The hose conduit of a welding robot ends beside an upright post on the gun, and its end fitting needs a carrier there. The post's clamp is 48 mm wide and offers a flat face of 40 mm between its rounded edges, with two M6 holes, one 23 mm above the other, on its middle line.

From the lower hole, the fitting's axis lies 63 mm to the side and 37 mm up, square to that face. The fitting stands in front of the face, and its conduit leads away from the post. The fitting is 96 mm across, has four M5 holes on a 76 mm circle at 45° to the vertical, and passes two water hoses and five cables, among them the 560 V weld supply, through a 56 mm opening. Reckon with a 300 N pull along the conduit, with spatter and with damp. 300 a year are required.

Both neighbours offer flat parallel faces, so a flat plate joins them and needs no bend. I cut it by laser from 6 mm S235 and zinc plate it.

The 300 N pull acts 63 mm from the clamp's screws: 18.9 N m. Across the plate there, 93 mm less the two holes, the section modulus is 80 × 6² / 6 = 480 mm³, so the stress is about 39 MPa. That leaves room for jerks when a hose catches.

The outline is 138 × 93 mm with 6 mm corners. It covers all six screw holes with at least 13 mm from hole centre to edge, and lets the round fitting stand 8 mm over the top, where nothing is fastened. The 56 mm hole matches the fitting's opening, so the hoses and cables meet no step. Left sharp from the laser, its rim on the clamp's side, just where they bend away, could cut into a 560 V cable, so I round it to a 1 mm radius before plating. Screw holes are 6.6 and 5.5 mm.

The part in FreeCAD (millimetres):

```python
"""Post plate. y points up, and the clamp's lower hole is at (-38, 341); the fitting sits on the face z = 0, the clamp on z = 6."""

import FreeCAD as App
import Part
from FreeCAD import Vector
from math import cos, radians, sin

CLEAR = {3: 3.4, 4: 4.5, 5: 5.5, 6: 6.6, 8: 9, 10: 11, 12: 13.5, 16: 17.5, 20: 22}


def polar(radius, angle, centre=(0, 0)):
    return centre[0] + radius * cos(radians(angle)), centre[1] + radius * sin(radians(angle))


def circle_of(pcd, angles, centre=(0, 0)):
    """A bolt circle: given angles, or so many places evenly spaced about the first axis."""
    if isinstance(angles, int):
        angles = [(k + 0.5) * 360 / angles for k in range(angles)]
    return [polar(pcd / 2, a, centre) for a in angles]


def grid(us, vs):
    return [(u, v) for u in us for v in vs]


def around(centre, places):
    return [(centre[0] + u, centre[1] + v) for u, v in places]


BRACKET_T = 6
POST_AT = (252, -38)
FITTING_AT = (25, 378)
FITTING_SCREWS = circle_of(76, 4)
POST_SCREWS = (341, 364)
POST_CLAMP_Z = (330, 375)
RIM_R = 1  # on the big hole's rim, where the hoses and cables bend away; rounded before plating

u0, u1 = POST_AT[1] - 25, FITTING_AT[0] + 50
v0, v1 = POST_CLAMP_Z[0] - 5, FITTING_AT[1] + 40
part = Part.makeBox(u1 - u0, v1 - v0, BRACKET_T, Vector(u0, v0, 0))
part = part.makeFillet(6, [e for e in part.Edges if e.BoundBox.ZLength > BRACKET_T / 2])

holes = [(56, [FITTING_AT]), (CLEAR[5], around(FITTING_AT, FITTING_SCREWS)), (CLEAR[6], grid(POST_AT[1:], POST_SCREWS))]
part = part.cut([Part.makeCylinder(d / 2, BRACKET_T + 2, Vector(u, v, -1)) for d, places in holes for u, v in places])

rim = [e for e in part.Edges
       if isinstance(e.Curve, Part.Circle) and abs(e.Curve.Radius - 56 / 2) < 1e-4 and e.CenterOfMass.z > BRACKET_T / 2]
part = part.makeFillet(RIM_R, rim)

result = part
Part.show(result)
```
